A rubber boot seals each ball joint of a car's stabilizer link. Its lower bead sits in a groove round the steel housing, and this part must keep the bead pressed there for life.

- It lies in a channel round the bead, 32.6 mm across at the bottom and 3.2 mm wide. A rubber lip 34.8 mm across borders it below, the boot's bulge above.
- It should press about 0.2 mm into the rubber all the way round, and keep pressing as the rubber sets.
- It is fitted last, over the boot's 38 mm bulge, in one quick movement and without a screw or a special closing tool.
- Salt spray and grit, -40 to +80 °C.
- 200,000 are needed a year.

A spring follows the rubber as it sets, which a crimped band can't do. I use a coil of 1.2 mm stainless spring wire, 301, which needs no plating against the salt.

It has one and a half turns. A single turn would leave a gap at its ends when opened, with no pressure there. Two turns at this 1.3 mm pitch would be 3.8 mm wide, too much for the channel; one and a half take 3.15 of the 3.2 mm.

As fitted, the coil is 32.2 mm inside, so it bites 0.2 mm into the rubber, and 34.6 mm outside, just within the lip. It is coiled tighter than that, cut off and stress relieved, so that it grips.

To pass the bulge, its mean diameter opens from 33.4 to 39.2 mm. That adds about 1,000 MPa of bending, so the wire must be hard drawn, and the free coil only a little tighter than it sits.

The part in CadQuery (millimetres):

```python
"""Boot ring, as fitted. The origin is the ball's centre, with z up the joint's axis."""

import cadquery as cq

GROOVE_Z = 6.5
LIP_H = 1
CHANNEL_D = 32.6
CHANNEL_W = 3.2
WIRE_D = 1.2
RING_TURNS = 1.5
RING_PITCH = 1.3
RING_BITE = 0.2  # into the rubber
RING_R = CHANNEL_D / 2 + WIRE_D / 2 - RING_BITE
RING_Z = GROOVE_Z + LIP_H + (CHANNEL_W - RING_TURNS * RING_PITCH) / 2

coil = cq.Wire.makeHelix(
    RING_PITCH, RING_TURNS * RING_PITCH, RING_R, center=cq.Vector(0, 0, RING_Z)
)
ring = (
    cq.Workplane(
        cq.Plane(origin=(RING_R, 0, RING_Z), xDir=(1, 0, 0), normal=coil.tangentAt(0))
    )
    .circle(WIRE_D / 2)
    .sweep(coil, isFrenet=True)
)

result = ring
```
